- Hangs a cabinet door on the lower edge of the opening behind it. The door has no hinges: unlocked, it tilts out about 2° and lifts off.
- Datum: middle of the opening's lower edge, at the wall's outer face.
- The wall is 2 mm thick. The edge forms a seat 554 mm long with upright ends 6 mm high, then 45° ramps that open outward.
- The door's inner face stands 13.5 mm in front of the wall. The hook joins it there, above the datum.
- The door weighs about 5 kg and must not shift along the wall.
- Both door and wall are powder coated. Behind the wall there is free space.
- One a machine, 100 a year.

This is a 50 N load spread over half a metre, so strength hardly matters; location and easy hanging do. I bend one strip of 1.5 mm DC01 into a step: a 20 mm foot up the inside of the door, a flat that rests on the wall's edge, and a 10 mm lip down behind it. The foot is spot welded to the door, and both are coated together.

The strip is 553 mm long in the 554 mm seat. That leaves 0.5 mm at each end, less the coats, so the seat fixes the door along the wall. The ramps guide the strip in.

The lip's inner face stands 3 mm behind the wall. The bend needs part of that, since the flat ends 1.5 mm past the wall, and the rest lets the door tilt without jamming. The lip reaches 8.5 mm below the wall's edge, which keeps an unlocked door from being pulled straight off.

The part in build123d (millimetres):

```python
"""Door hook. Spot welded inside the door; it sits astride the opening's lower edge and fills its seat from end to end.
The brief's datum lies at (460, 0, 160) here; x runs along the wall, y inward through it and z up."""

from build123d import *

PY = (0, 1, 0)
NY = (0, -1, 0)
PZ = (0, 0, 1)
NZ = (0, 0, -1)


def pair(half, middle=0):
    return [middle - half, middle + half]


SHEET = 2
THIN_SHEET = 1.5
DOOR_DEPTH = 15
OPENING_X = (175, 745)
OPENING_Z = (160, 674)
HOOK_LIP = 10
HOOK_FOOT = 20
HOOK_PLAY = 1
HOOK_RAMP = 8
HOOK_L = OPENING_X[1] - OPENING_X[0] - 2 * HOOK_RAMP - HOOK_PLAY


def block(xs, ys, zs, mode=Mode.ADD):
    """A box between the given coordinates."""
    with Locations((min(xs), min(ys), min(zs))):
        Box(*(max(v) - min(v) for v in (xs, ys, zs)), align=Align.MIN, mode=mode)


def outline(points, plane=Plane.XY):
    with BuildSketch(plane) as sketch:
        with BuildLine():
            Polyline(*points, close=True)
        make_face()
    return sketch.sketch


def flange(start, end, out, up, leg, t=SHEET, ears=(0, 0)):
    """A right-angled bend and its leg. Start and end lie on the sharp outer corner; the sheet runs `out` to it and the leg goes `up`. Ears widen the leg to close a corner."""
    start, end, out, up = map(Vector, (start, end, out, up))
    along = (end - start).normalized()
    plane = Plane(start, out, out.normalized().cross(up))
    with BuildSketch(plane) as bend:
        with Locations((-2 * t, 2 * t)):
            Circle(2 * t)
            Circle(t, mode=Mode.SUBTRACT)
            Rectangle(2 * t, 2 * t, align=(Align.MIN, Align.MAX), mode=Mode.INTERSECT)
    extrude(bend.sketch, (end - start).length, dir=along)
    side = outline([(-t, 2 * t), (0, 2 * t), (0, leg), (-t, leg)], Plane(start - along * ears[0], plane.x_dir, plane.z_dir))
    extrude(side, (end - start).length + sum(ears), dir=along)


t, z, (start, end) = THIN_SHEET, OPENING_Z[0], pair(HOOK_L / 2, sum(OPENING_X) / 2)
front, back = t - DOOR_DEPTH, SHEET + 3 * t
with BuildPart() as hook:
    block((start, end), (front + 2 * t, back - 2 * t), (z, z + t))
    flange((start, front, z), (end, front, z), NY, PZ, HOOK_FOOT, t)
    flange((start, back, z + t), (end, back, z + t), PY, NZ, HOOK_LIP, t)

result = hook.part
```
